This is the deck from which a six-legged robot's hips hang. Measure from the centre of its upper face, +y aft, in mm.

Hip axes are at (±65, 0) and (±40, ±75). Under each lies a 20 mm round horn with four M3 threads, 3 mm deep, on a 14 mm circle, one of them pointing straight out from the deck's centre. Its centre screw has a 5.6 mm head that stands above the horn. In walking a hip pushes up with 10.4 N and sideways with 17 N; with a foot set far out it is 12.5 N and about 40 N.

M3 pillars stand below at (±25, ±48). A controller sits above on M3 screws at (±17.75, ±27.5). Some clubs fit boards with holes up to 58 mm apart across, and add sensors. Eighteen servo leads come up under the board. A snap-in rocker switch for a 19 x 13 mm cut-out goes at (0, -56). A battery plug is tied down at (0, 57).

Carton: 200 x 180 mm. Yearly need: 800.

Most of this part is a hole pattern, so it is a flat laser-cut plate of aluminium 5052-H32, tumbled and anodised. With 3 mm of plate and 3 mm of thread in the horn, an M3 x 6 screw fills the joint exactly.

Each hip has a lobe of 12.5 mm radius with four 3.2 mm holes round a 7 mm one, which clears the 5.6 mm head. Hollow arcs join the lobes, and the outline measures 155 x 175 mm.

The leads come up through a 56 mm opening. It stops 3.1 mm short of the board's screws. Those screws sit at the inner ends of slots that run out to x = ±29, so wider boards fit too. Fourteen more M3 holes take sensors.

The switch window is 19.2 x 12.9 mm and leaves a 4.7 mm strip at the front edge. At the tail, three holes 7 mm apart let a cable tie pass round the plug.

CAD program (build123d, mm):

```python
"""Upper plate."""

import math
from build123d import *

PLATE_T = 3
M3_HOLE = 3.2
HORN_PCD = 14
HORN_ACCESS = 7
MIDDLE_HIP, CORNER_HIP, LOBE_R = (65, 0), (40, 75), 12.5
SIDE_BAY_R, END_BAY_R = 36, 37
PILLAR_AT = (25, 48)
CABLE_OPENING = 56
END_ROW_Y = 57
END_ROW_PITCH = 7
ACCESSORY_HOLES = [(38, 0), (38, 25), (33, 38.5), (28, 18)]
BOARD_SLOT_END = 29
WINDOW, WINDOW_Y = (19.2, 12.9), 56  # for a 19 x 13 rocker switch
BOARD_HOLES = (35.5, 55)


def toward(a, b, distance):
    """The point at that distance from a, in the direction of b."""
    return Vector(a) + (Vector(b) - Vector(a)).normalized() * distance


def corners(x, y):
    return [(i * x, j * y) for i in (-1, 1) for j in (-1, 1)]


def hip_at(side, row):
    x, y = CORNER_HIP if row else MIDDLE_HIP
    return Vector(side * x, row * y)


LOBES = [hip_at(*place) for place in ((1, -1), (1, 0), (1, 1), (-1, 1), (-1, 0), (-1, -1))]
LOBE_PLACES = [Location(p, math.degrees(math.atan2(p.Y, p.X))) for p in LOBES]
HORN_HOLES = [(HORN_PCD / 2 * x, HORN_PCD / 2 * y) for x, y in ((1, 0), (0, 1), (-1, 0), (0, -1))]


def plate_outline():
    """Six lobes joined by hollow bays."""
    bays = []
    for a, b in zip(LOBES, LOBES[1:] + LOBES[:1]):
        radius = END_BAY_R if a.Y == b.Y else SIDE_BAY_R
        rise = math.sqrt((radius + LOBE_R) ** 2 - ((b - a).length / 2) ** 2)
        bays.append(((a + b) / 2 + (b - a).normalized().rotate(Axis.Z, -90) * rise, radius))
    with BuildSketch() as outline:
        with BuildLine():
            for k, lobe in enumerate(LOBES):
                bay, radius = bays[k]
                leave = toward(lobe, bay, LOBE_R)
                ThreePointArc(toward(lobe, bays[k - 1][0], LOBE_R), toward(lobe, lobe * 2, LOBE_R), leave)
                RadiusArc(leave, toward(LOBES[(k + 1) % 6], bay, LOBE_R), radius)
        make_face()
    return outline.sketch


def horn_pattern():
    """Four screws into a horn, round the way to its centre screw."""
    with BuildSketch() as pattern:
        Circle(HORN_ACCESS / 2)
        with Locations(*HORN_HOLES):
            Circle(M3_HOLE / 2)
    return pattern.sketch


outline, pattern = plate_outline(), horn_pattern()
with BuildPart() as plate:
    with BuildSketch():
        add(outline)
        with Locations(*LOBE_PLACES):
            add(pattern, mode=Mode.SUBTRACT)
        Circle(CABLE_OPENING / 2, mode=Mode.SUBTRACT)
        with Locations(*corners(*PILLAR_AT), *sorted({p for hole in ACCESSORY_HOLES for p in corners(*hole)})):
            Circle(M3_HOLE / 2, mode=Mode.SUBTRACT)
        with Locations((0, END_ROW_Y)), GridLocations(END_ROW_PITCH, 0, 3, 1):
            Circle(M3_HOLE / 2, mode=Mode.SUBTRACT)
        with Locations(*corners((BOARD_HOLES[0] / 2 + BOARD_SLOT_END) / 2, BOARD_HOLES[1] / 2)):
            SlotCenterToCenter(BOARD_SLOT_END - BOARD_HOLES[0] / 2, M3_HOLE, mode=Mode.SUBTRACT)
        with Locations((0, -WINDOW_Y)):
            RectangleRounded(*WINDOW, 0.5, mode=Mode.SUBTRACT)
    extrude(amount=-PLATE_T)

result = plate.part
```
